- Holds a crane sling at the side of a 9.65 t vehicle.
- Datum: the outer face of the beam that carries it.
- Beam: aluminium tube, 80 mm square with 12 mm walls, a 45 mm hole through both side walls, and a vertical 13 mm hole for a cross-pin in the middle.
- The hull's skin ends 12 mm outside the datum and has a 50 mm hole.
- The sling's eye needs 140 mm of length outside the skin. The pin may stand out 250 mm at most.
- Load: 24 kN, vertical, when half the slings are slack; normally the middle of the free length, at worst the tip.
- Sea water, with slings rubbing on it.
- 24 a year.

The pin is a cantilever, so bending picks the steel. It stands 170 mm out of the skin. With the sling in the middle, the moment in the beam's outer wall is 24 kN x 103 mm = 2.5 kN m. On a 44.6 mm shank that is 284 MPa, and the section at the cross-hole sees about as much. Stainless 316 would yield near 205 MPa. 17-4PH bar in condition H1150 holds about 725 MPa, and still has a factor of 1.4 with the sling at the tip.

It is turned from aged bar, so no heat treatment follows. The shank is 80 mm long and fills the beam, with 0.4 mm of play. Outside, the pin grows to 48 mm, and that shoulder stops it against the beam. A 13 mm cross-hole takes the pin that keeps it in. An 8 mm chamfer at the tip spares the slings.

A slack eye can slide off a plain tip and drop the vehicle, so a stainless disc 100 mm across and 10 mm thick keeps it on, and stands 26 mm proud of the pin all round. An M12 x 30 screw holds the disc, in a thread 25 mm deep in the pin's end face. Disc and screw are pieces of their own, because the skin's 50 mm hole and the sling's eye must pass over the pin first. No lift starts without them. With the screw's 12 mm head, the pin stands out 192 mm of the 250 mm allowed.

The model, in OpenSCAD:

```openscad
// Lifting pin.

$fn = 96;

SKIN = 12;
LIFT_PIN_D = 48;
LIFT_PIN_OUT = 170;
BEAM = 80;
STOCK_D = 45;
PIN_D = 13;  // spring pins
THREAD_D = 12;
THREAD_PITCH = 1.75;

STOCK_CHAMFER = 1;
LIFT_PIN_CHAMFER = 8;
eps = 0.01;

module drill(d, depth) {
    translate([0, 0, -depth])
        cylinder(d = d, h = depth + eps);
}

module drill_across(d, length) {
    rotate([0, 90, 0])
        cylinder(d = d, h = length, center = true);
}

// A blind thread, drilled three pitches deeper.
module tap(d, pitch, depth) {
    drill(d, depth);
    drill(d - pitch, depth + 3 * pitch);
}

module lift_pin() {
    stock_r = STOCK_D / 2 - 0.2;
    pin_r = LIFT_PIN_D / 2;
    top = SKIN + LIFT_PIN_OUT;

    rotate_extrude()
        polygon([
            [0, -BEAM],
            [stock_r - STOCK_CHAMFER, -BEAM],
            [stock_r, -BEAM + STOCK_CHAMFER],
            [stock_r, 0],
            [pin_r, 0],
            [pin_r, top - LIFT_PIN_CHAMFER],
            [pin_r - LIFT_PIN_CHAMFER, top],
            [0, top]
        ]);
}

difference() {
    lift_pin();

    translate([0, 0, -BEAM / 2])
        drill_across(PIN_D, STOCK_D);

    // for the disc that keeps the sling on
    translate([0, 0, SKIN + LIFT_PIN_OUT])
        tap(THREAD_D, THREAD_PITCH, 25);
}
```
